Five flexible conduits enter a liquid supply cabinet low on its left side. This part closes the side there and holds their glands.

- Heights are from the floor, depths from the cabinet's front. The base frame's top is at 140, and the side panel above begins at 260.
- Two 40 mm posts carry it, at depths 20 to 60 and 758.5 to 798.5. Its outer face is in view.
- Glands: M32 x 1.5, 38 across flats, with a neck of 16. They are turned in from outside; the inside is hard to reach once the tanks are in.
- Behind it stands a spill tray with its rim at 215. The glands' axes must lie above that.
- Conduits arrive between depths 150 and 400, and hang by their glands.
- The plate stays on when other panels come off.
- 12 a year.

No hand gets behind the plate, so lock nuts are out and the glands screw straight into it. That sets the thickness: 4 mm gives M32 x 1.5 between two and three turns, where a 1.5 mm panel would give one.

The plate is 779 x 118, from the base frame to 2 mm under the next panel. It is welded to both posts, so the conduits stay put while other panels are off.

The five threads are centred 226 above the floor, 11 over the tray's rim. The glands' corners reach 22 further up, still 10 below the plate's upper edge. At a pitch of 55 there are 11 mm between neighbouring hexagons. The row begins at a depth of 165 and ends at 385.

It is 304 with a mirror face, laser cut, drilled and tapped, and polished again after welding.

The part in build123d (millimetres):

```python
"""Supply gland plate."""

from typing import NamedTuple
from build123d import *

def grid(us, vs):
    return [(u, v) for u in us for v in vs]


def shifted(points, du=0, dv=0):
    return [(u + du, v + dv) for u, v in points]


def row(first, pitch, count):
    return [first + pitch * k for k in range(count)]


class Panel(NamedTuple):
    """A flat panel on a frame: the way it faces, the level of the frame's face, its two spans, and its screws, if it isn't welded on."""
    faces: str
    level: float
    u: tuple
    v: tuple
    screws: list = []


PITCH = {3: 0.5, 4: 0.7, 5: 0.8, 6: 1, 8: 1.25, 10: 1.5, 12: 1.75, 16: 2, 20: 2.5}
CLEAR = {3: 3.4, 4: 4.5, 5: 5.5, 6: 6.6, 8: 9, 10: 11, 12: 13.5, 16: 18}
SKIN = 1.5
BASE_Z = 100
GLAND_PLATE_T = 4
SUPPLY_W, SUPPLY_H = 1110, 1675
SUPPLY_D = 800
LIGHT_TUBE, SUPPLY_DOOR_T = 40, 20
SUPPLY_X = (SKIN, SUPPLY_W - SKIN - LIGHT_TUBE)
SUPPLY_Y = (SUPPLY_DOOR_T, SUPPLY_D - SKIN - LIGHT_TUBE)
SUPPLY_FLOOR = BASE_Z + LIGHT_TUBE
SUPPLY_POST_X = [x + LIGHT_TUBE / 2 for x in SUPPLY_X]
SUPPLY_GLANDS = grid(row(165, 55, 5), [226])
SUPPLY_REAR_ROWS = (300, 950, 1600)
SUPPLY_PANELS = {
    "gland": Panel("-X", SKIN, (SUPPLY_Y[0] + 1, SUPPLY_D), (SUPPLY_FLOOR, 258)),
    "left": Panel("-X", SKIN, (SUPPLY_Y[0] + 1, SUPPLY_D), (260, SUPPLY_H)),
    "right": Panel("+X", SUPPLY_W - SKIN, (SUPPLY_Y[0] + 1, SUPPLY_D), (SUPPLY_FLOOR, SUPPLY_H)),
    "rear": Panel("+Y", SUPPLY_D - SKIN, (2, SUPPLY_W - 2), (SUPPLY_FLOOR, SUPPLY_H), grid(SUPPLY_POST_X, SUPPLY_REAR_ROWS)),
    "roof": Panel("+Z", SUPPLY_H - SKIN, (2, SUPPLY_W - 2), (SUPPLY_Y[0] + 1, SUPPLY_D - 2)),
}
CENTRE = [(0, 0)]


def raised(sketch, span, axis="Z", mode=Mode.ADD):
    low, high = sorted(span)
    plane = {"X": Plane.YZ.offset(low), "Y": Plane.XZ.offset(-high), "Z": Plane.XY.offset(low)}[axis]
    extrude(plane * sketch, high - low, dir=plane.z_dir, mode=mode)


def block(u, v, span, axis="Z", r=0, at=CENTRE, mode=Mode.ADD):
    with BuildSketch(mode=Mode.PRIVATE) as outline:
        with Locations(*shifted(at, sum(u) / 2, sum(v) / 2)):
            if r:
                RectangleRounded(abs(u[1] - u[0]), abs(v[1] - v[0]), r)
            else:
                Rectangle(abs(u[1] - u[0]), abs(v[1] - v[0]))
    raised(outline.sketch, span, axis, mode)


def window(u, v, span, axis="Z", r=0, at=CENTRE):
    block(u, v, span, axis, r, at, Mode.SUBTRACT)


def boss(d, span, at=CENTRE, axis="Z", mode=Mode.ADD):
    with BuildSketch(mode=Mode.PRIVATE) as outline:
        with Locations(*at):
            Circle(d / 2)
    raised(outline.sketch, span, axis, mode)


def holes(d, span, at=CENTRE, axis="Z"):
    boss(d, span, at, axis, Mode.SUBTRACT)


def point(axis, level, u, v):
    return {"X": (level, u, v), "Y": (u, level, v), "Z": (u, v, level)}[axis[-1]]


PIECES = {}
MIRROR = ("stainless steel 304", "polished stainless steel")


def listed(maker, entry, name=None):
    maker.piece = name or maker.__name__.removeprefix("make_").replace("_", " ").capitalize()
    PIECES[maker.piece] = entry
    return maker


def made(stock, **more):
    return lambda maker: listed(maker, {"folder": maker.__name__.removeprefix("make_"), "material": stock[0], "finish": stock[1], **more})


def female(d, span, at=CENTRE, axis="Z", pitch=None, outside=False):
    return [{"male": outside, "d": d, "pitch": pitch or PITCH[d], "from": point(axis, span[0], *p), "to": point(axis, span[1], *p)} for p in at]


def flat_panel(panel, cutouts=(), bores=(), t=SKIN):
    """A panel from its lowest corner. cutouts: pairs of spans; bores: (diameter, places); both as they lie on the frame."""
    u0, v0 = panel.u[0], panel.v[0]
    span, axis = (0, t if panel.faces[0] == "+" else -t), panel.faces[1]
    with BuildPart() as sheet:
        block(panel.u, panel.v, span, axis, r=2, at=[(-u0, -v0)])
        for d, places in [(CLEAR[4], panel.screws), *bores]:
            if places:
                holes(d, span, shifted(places, -u0, -v0), axis)
        for u, v in cutouts:
            window(u, v, span, axis, r=3, at=[(-u0, -v0)])
    return sheet.part


GLAND_PLATE_TAPS = shifted(SUPPLY_GLANDS, -SUPPLY_PANELS["gland"].u[0], -SUPPLY_PANELS["gland"].v[0])


@made(MIRROR, threads=female(32, (-GLAND_PLATE_T, 0), GLAND_PLATE_TAPS, "X", 1.5))
def make_supply_gland_plate():
    return flat_panel(SUPPLY_PANELS["gland"], bores=[(32, SUPPLY_GLANDS)], t=GLAND_PLATE_T)


result = make_supply_gland_plate()
```
